Holds down the 12 V starter battery of a slope mower, which leans to 35° any way and jolts over stones; take 5 g on 2.8 kg, or 137 N. From the middle of its base, the battery measures up to 152 mm across, 89 mm front to back and 107 mm high, and rails already stop it front and back. Its 12 mm terminals stand 58 mm to either side and 28 mm forward. Two M5 studs rise from the floor 98 mm to either side, a 15 mm foam strip on top should be squeezed to 11 mm, and a small fuse holder needs an M5 stud above the battery, 10 mm right of the middle. We build 400 machines a year, and the owner changes the battery himself.

The battery must be held down and sideways, and come out after two nuts. A strip bent to a top hat does both, laser-cut from 1.5 mm DC01 sheet and folded.

Its legs stand 153 mm apart inside, so a 152 mm battery has 0.5 mm of play on either side and can't slide across the slope. Inside height is 107 + 11 = 118 mm, which squeezes the foam by about a quarter when the feet are tight on the floor. That takes up the battery's tolerance and stops it rattling.

The strip is 30 mm wide. The terminals begin 22 mm ahead of the middle, so 7 mm stays free between steel and terminal.

The feet are 28 mm long with 5.5 mm holes, 20 mm outside the legs, where a socket fits over the nuts. A 5 mm hole in the top takes a press-in stud for the fuse holder, so that needs no bracket of its own.

The model, in FreeCAD:

```python
"""Battery hoop."""

import FreeCAD as App
import Part
from FreeCAD import Vector

SIDES = (1, -1)  # left, right
SKIN_T = 1.5
RAIL_PLAY = 0.5
STARTER_BATTERY, STARTER_BATTERY_AT = (152, 89, 107), (395, 349)  # 150 x 87 x 105, drawn 2 over as its tolerance allows; its place on the mower
HOOP_PAD = 11
HOOP_STUD = -10
HOOP_H = STARTER_BATTERY[2] + HOOP_PAD + SKIN_T

HOOP_STUDS = [(STARTER_BATTERY_AT[0] + s * (STARTER_BATTERY[0] / 2 + 22), STARTER_BATTERY_AT[1]) for s in SIDES]


def holes(shape, d, z0, z1, at=((0, 0),)):
    return shape.cut([Part.makeCylinder(d / 2, z1 - z0, Vector(x, y, z0)) for x, y in at])


def round_corners(shape, corners, r):
    """Fillet the edges along Y that pass through corners (x, z)."""
    points = [Vector(x, 0, z) for x, z in corners]
    edges = [e for e in shape.Edges if any(e.CenterOfMass.distanceToPoint(p) < 0.01 for p in points)]
    return shape.makeFillet(r, edges)


def hat(span, high, foot):
    return [(-span / 2 - foot, 0), (-span / 2, 0), (-span / 2, high), (span / 2, high), (span / 2, 0), (span / 2 + foot, 0)]


def fold_strip(top, under, width, t, r):
    """A hat-shaped strip along Y, between the sections (x, z) of its two sides, bent at inside radius r."""
    loop = [Vector(x, -width / 2, z) for x, z in top + under[::-1]]
    strip = Part.Face(Part.makePolygon(loop + loop[:1])).extrude(Vector(0, width, 0))
    strip = round_corners(strip, [top[1], top[4], under[2], under[3]], r)
    return round_corners(strip, [under[1], under[4], top[2], top[3]], r + t)


span = STARTER_BATTERY[0] + 2 * (SKIN_T + RAIL_PLAY)
top = [(x, z or SKIN_T) for x, z in hat(span, HOOP_H, 28)]
under = hat(span - 2 * SKIN_T, HOOP_H - SKIN_T, 28 + SKIN_T)

part = fold_strip(top, under, 30, SKIN_T, SKIN_T)
part = holes(part, 5.5, 0, SKIN_T, [(x - STARTER_BATTERY_AT[0], 0) for x, _ in HOOP_STUDS])
part = holes(part, 5, HOOP_H - SKIN_T, HOOP_H, [(HOOP_STUD, 0)])

result = part
Part.show(result)
```
